The upper body of a 1.6 m robot stands on one square steel tube. Design the foot that joins this tube to the deck of the base. Datum: the tube's axis, on the deck's upper face.

- Tube: 50 × 50 mm, 2 mm wall, mild steel, standing square on the foot for good.
- Deck: M6 nuts at (±42, ±42), reached from above; the foot must come off again.
- The harness rises through a 42 mm hole in the deck into the tube.
- A 40 N push at the shoulder, 1,053 mm above the deck, bends the joint with 42 N m.
- Other equipment begins 78 mm from the axis.
- Indoor use, 100 robots a year.

The joint to the tube is permanent and both are mild steel, so the foot is a laser-cut S235 plate that is welded on and then coated together with the tube.

It is 110 mm square with 10 mm corner radii, which leaves 13 mm from each screw's centre to the edge. The four 6.6 mm holes lie 17 mm outside the tube's faces, so a screw head clears the weld and a key reaches it.

Under 42 N m each of the two pulled screws takes 42,000 / 84 / 2 = 250 N. Both together bend the plate at the tube's face with 500 × 17 / 660 = 13 MPa at 6 mm thickness. Strength would allow less; the thicker plate warps less under the weld and sits flat on the deck.

The middle hole is 42 mm, like the deck's. The tube is 46 mm wide inside, so its whole wall stands on metal.

The model, in build123d:

```python
"""Foot flange."""

from collections import namedtuple
from build123d import *

PITCHES = {2: 0.4, 2.5: 0.45, 3: 0.5, 4: 0.7, 5: 0.8, 6: 1}
FLANGE = 110
FLANGE_T = 6
FLANGE_HOLES = 42
Z = Vector(0, 0, 1)
CUT = Mode.SUBTRACT
Drill = namedtuple("Drill", "at way d depth kind", defaults=["through"])  # kind: through, fit (drilled to size), flat, blind, ream, tap, blind tap, sunk


def corners(x, y):
    return [(a * x, b * y) for a in (-1, 1) for b in (-1, 1)]


def rod(at, way, d, length):
    return Solid.make_cylinder(d / 2, length, Plane(at, z_dir=way))


def drill(holes):
    """Cuts holes into the part that is being built. A blind thread is drilled two and a half pitches deeper."""
    tools = []
    for at, way, d, depth, kind in holes:
        at, way = Vector(at), Vector(way)
        tools.append(rod(at, way, d, depth))
        if kind == "blind tap":
            d, depth = d - PITCHES[d], depth + 2.5 * PITCHES[d]
            tools.append(rod(at, way, d, depth))
        if kind.startswith("blind"):
            tools.append(Solid.make_cone(d / 2, 0, 0.3 * d, Plane(at + way * depth, z_dir=way)))
        if kind == "sunk":
            tools.append(Solid.make_cone(d, d / 2, d / 2, Plane(at, z_dir=way)))
    add(tools, mode=CUT)


def down(points, top, d, depth, kind="through"):
    """Holes that go down from the height top."""
    return [Drill((x, y, top), -Z, d, depth, kind) for x, y in points]


FOOT_HOLES = down(corners(FLANGE_HOLES, FLANGE_HOLES), FLANGE_T, 6.6, FLANGE_T)
holes = FOOT_HOLES

with BuildPart() as plate:
    with BuildSketch():
        RectangleRounded(FLANGE, FLANGE, 10)
        Circle(21, mode=CUT)
    extrude(amount=FLANGE_T)
    drill(holes)

result = plate.part
```
